This is the air cylinder's housing in a sheet-metal gripper. It also carries the gripper's head and its mount. Measure from the centre of the front face.

- Gland: flange 27.1 across and 1.8 thick, needing 0.2 end play; land 25.94, with an O-ring, ending 8.5 back; then a nose 21 across; rear end 15 back.
- Behind it: a 1.5 cushion, then a piston 25.9 across and 8.5 long with an O-ring. Stroke 26.3, about 0.2 s each way.
- Two side plates on the front, inner faces 10.5 either side of centre. Each has 0.8 high feet from 10.55 above and below the axis, their inner corners rounded to 3.05, and M4 threads at 15.5 out and 15.5 up or down.
- Mount at the rear: 36 across, with a 25.56 square socket 4.4 deep and four M3 clearance holes on a 29 circle, at 45 degrees to the square's sides.
- Two elbows on top, with R1/8 taper threads 5.5 long, set in sealant.

Air is at 6 bar, the surroundings oily. Stay within 55 wide. We need 1,200 a year.

Gland, cushion, stroke and piston add up to a bore 51.3 deep. M3 holes on a 29 circle would graze an open 26 bore, so the rear stays solid, 5.2 thick, and everything loads from the front.

I turn barrel and bore from 6061-T6 bar, then mill the block. A die for 1,200 a year would not pay.

A square spigot 4.5 high centres the mount and gives its threads depth clear of the bore. Corner pockets take the plates' feet, and the face between them is 0.2 lower, so the plates bear on their feet alone. The plates' screws come from behind; their counterbores just clear the 36 barrel.

One port feeds the front through a 0.9 orifice, which sets the stroke time and needs a test. The other feeds the rear through a 2.9 drilling in the barrel wall. It leaves 0.85 outside and opens into a groove at the bore's floor. Balls plug both its ends.

CAD program (CadQuery, mm):

```python
"""Cylinder body."""

from math import cos, radians, sin, sqrt, tan
import cadquery as cq

EDGE = 0.4  # broken edges
LEAD_IN, SMALL_LEAD_IN = 0.3, 0.2  # chamfer at the mouth of a hole
DRILL_POINT = 140
M3 = (3, 0.5, 2.5, 3.4)
M4 = (4, 0.7, 3.3, 4.5)
G1_8 = (9.728, 0.907, 8.8, None)  # ISO 228 pipe thread
BLOCK, BLOCK_T = 41, 18.5
BOSS_W, BOSS_H, COVE_R = 26, 2.5, 2.3
BARREL_D, BARREL_L = 36, 38
BODY_L = BLOCK_T + BARREL_L
PORT_FACE = BLOCK / 2 + BOSS_H
PORT_X, PORT_Y = -11.5, 6.5
PORT_THREAD, PORT_DEPTH = 7.2, 8.8
FEED_D, FEED_Y = 0.9, 3.5  # from the near port to the rod side: this orifice throttles both strokes
BORE = 26
SEAT_D, SEAT_L = 27.2, 2  # for the gland's flange
SEAL_LEAD, SEAL_LEAD_L = 0.3, 1  # slope that an O-ring is pushed over
RELIEF_D, RELIEF_L = 26.8, 2  # lets the piston seal pass the feed hole uncut
END_GROOVE_D, END_GROOVE_W = 29.8, 2.5  # opens the rear chamber to the passage
PASSAGE_D, PASSAGE_R = 2.9, 15.7  # in the barrel wall, from the far port
PASSAGE_Z = sqrt(PASSAGE_R**2 - PORT_Y**2)
BALL_D = 3
BALL_PRESS = 0.03
BALL_SEAT_L = 3
SPIGOT, SPIGOT_R, SPIGOT_L = 25.5, 2.5, 4.5  # a square that centres and clocks the shank, and brings the threads up to short screws
BALL_NOTCH = 4.4  # in the spigot's side
FOOT_FROM, FOOT_H, FOOT_R = 10.5, 0.8, 3  # corner pockets that take the side plates' feet
FACE_RELIEF = 0.2  # between the pockets, so that a side plate bears on its feet alone
TIE_AT = 15.5
TIE_SEAT, HEAD_BORE = 14.3, 7.4  # the counterbores leave 1.1 of wall to the ports
MOUNT_R = 14.5
MOUNT_THREAD, MOUNT_DRILL = 5.8, 6.9
STROKE = 26.3
PISTON_L = 8.5
CUSHION_T = 1.5
GLAND_L = 15
BORE_L = GLAND_L + CUSHION_T + STROKE + PISTON_L
GAP = 21


def corners(a, b):
    return [(i * a, j * b) for i, j in ((1, 1), (-1, 1), (-1, -1), (1, -1))]


MOUNT_HOLES = corners(MOUNT_R * cos(radians(45)), MOUNT_R * sin(radians(45)))
TIE_HOLES = corners(TIE_AT, TIE_AT)


def blind_hole(d, depth, drill_d, drill_depth, point=DRILL_POINT, lead_in=LEAD_IN):
    """A tapped or reamed hole below z = 0, with its lead-in and the drilled end under it."""
    tip = drill_depth + drill_d / 2 * tan(radians(90 - point / 2))
    profile = [(0, 0), (d / 2 + lead_in, 0), (d / 2, -lead_in), (d / 2, -depth),
               (drill_d / 2, -depth), (drill_d / 2, -drill_depth), (0, -tip)]
    return cq.Workplane("XZ").polyline(profile).close().revolve(360, (0, 0), (0, 1)).val()


def block_outline():
    """Across the rod: a square, with the port boss rising from it in two coves."""
    side, boss = BLOCK / 2, BOSS_W / 2
    return (
        cq.Workplane("YZ")
        .moveTo(side, -side)
        .lineTo(side, side)
        .lineTo(boss + COVE_R, side)
        .tangentArcPoint((boss, side + COVE_R), relative=False)
        .lineTo(boss, PORT_FACE)
        .lineTo(-boss, PORT_FACE)
        .lineTo(-boss, side + COVE_R)
        .tangentArcPoint((-boss - COVE_R, side), relative=False)
        .lineTo(-side, side)
        .lineTo(-side, -side)
        .close()
    )


def bore_profile():
    """The bore from the block's front face to its floor, as (x, diameter)."""
    relief_from, relief_to = PORT_X + RELIEF_L / 2, PORT_X - RELIEF_L / 2
    slope = SEAL_LEAD_L * (RELIEF_D - BORE) / 2 / SEAL_LEAD
    return [(0, SEAT_D + 2 * SMALL_LEAD_IN), (-SMALL_LEAD_IN, SEAT_D), (-SEAT_L, SEAT_D), (-SEAT_L, BORE + 2 * SEAL_LEAD), (-SEAT_L - SEAL_LEAD_L, BORE),
            (relief_from + slope, BORE), (relief_from, RELIEF_D), (relief_to, RELIEF_D), (relief_to - slope, BORE), (-BORE_L, BORE)]


barrel = (
    cq.Workplane("YZ", origin=(-BLOCK_T, 0, 0))
    .circle(BARREL_D / 2)
    .extrude(-BARREL_L)
    .faces("<X")
    .edges()
    .chamfer(EDGE)
)
bore = (
    cq.Workplane("XZ")
    .polyline([(0, 0), *[(x, d / 2) for x, d in bore_profile()], (-BORE_L, 0)])
    .close()
    .revolve(360, (0, 0), (1, 0))
)
end_groove = cq.Workplane("YZ", origin=(-BORE_L, 0, 0)).circle(END_GROOVE_D / 2).extrude(END_GROOVE_W)
body = block_outline().extrude(-BLOCK_T).union(barrel).cut(bore).cut(end_groove)

# Pockets for the side plates' feet, the relief between them, and the screws that hold them
pockets = (
    cq.Workplane("YZ")
    .pushPoints(corners(GAP / 2 + BLOCK / 2, FOOT_FROM + BLOCK / 2))
    .rect(BLOCK, BLOCK)
    .extrude(-FOOT_H)
    .edges("|X")
    .fillet(FOOT_R)
)
relief = cq.Workplane("YZ").rarray(GAP + BLOCK, 1, 2, 1).rect(BLOCK, BLOCK).extrude(-FACE_RELIEF)
tie_holes = cq.Workplane("YZ").pushPoints(TIE_HOLES).circle(M4[3] / 2).extrude(-BLOCK_T)
head_bores = (
    cq.Workplane("YZ", origin=(-BLOCK_T, 0, 0))
    .pushPoints(TIE_HOLES)
    .circle(HEAD_BORE / 2)
    .extrude(BLOCK_T - TIE_SEAT)
)
body = body.cut(pockets).cut(relief).cut(tie_holes).cut(head_bores)

# Rear face: spigot and tapped holes for the shank
spigot = (
    cq.Workplane("YZ", origin=(-BODY_L, 0, 0))
    .rect(SPIGOT, SPIGOT)
    .extrude(-SPIGOT_L)
    .edges("|X")
    .fillet(SPIGOT_R)
    .faces("<X")
    .edges()
    .chamfer(EDGE)
)
notch = cq.Workplane("YZ", origin=(-BODY_L, PORT_Y, PASSAGE_Z)).circle(BALL_NOTCH / 2).extrude(-SPIGOT_L)
mount_hole = blind_hole(M3[0], MOUNT_THREAD, M3[2], MOUNT_DRILL)
rear = cq.Plane(origin=(-BODY_L - SPIGOT_L, 0, 0), xDir=(0, 1, 0), normal=(-1, 0, 0))
body = (
    body.union(spigot)
    .cut(notch)
    .copyWorkplane(cq.Workplane(rear))
    .pushPoints(MOUNT_HOLES)
    .cutEach(lambda loc: mount_hole.moved(loc), True)
)

# Air: two G1/8 ports; the near one shuts the jaws, the far one opens them
port = blind_hole(G1_8[0], PORT_THREAD, G1_8[2], PORT_DEPTH, point=180)
feed = cq.Workplane("XY").center(PORT_X, -FEED_Y).circle(FEED_D / 2).extrude(PORT_FACE)
passage = cq.Workplane("YZ", origin=(0, PORT_Y, PASSAGE_Z)).circle(PASSAGE_D / 2).extrude(-BODY_L)
rear_ball_seat = (
    cq.Workplane("YZ", origin=(-BODY_L, PORT_Y, PASSAGE_Z))
    .circle((BALL_D - BALL_PRESS) / 2)
    .extrude(BALL_SEAT_L)
)
body = (
    body.copyWorkplane(cq.Workplane("XY", origin=(0, 0, PORT_FACE)))
    .pushPoints([(PORT_X, -PORT_Y), (PORT_X, PORT_Y)])
    .cutEach(lambda loc: port.moved(loc), True)
    .cut(feed)
    .cut(passage)
    .cut(rear_ball_seat)
    .copyWorkplane(cq.Workplane("YZ", origin=(0, PORT_Y, PASSAGE_Z)))
    .cskHole(BALL_D - BALL_PRESS, BALL_D - BALL_PRESS + 2 * SMALL_LEAD_IN, 90, BALL_SEAT_L)
)

result = body
```
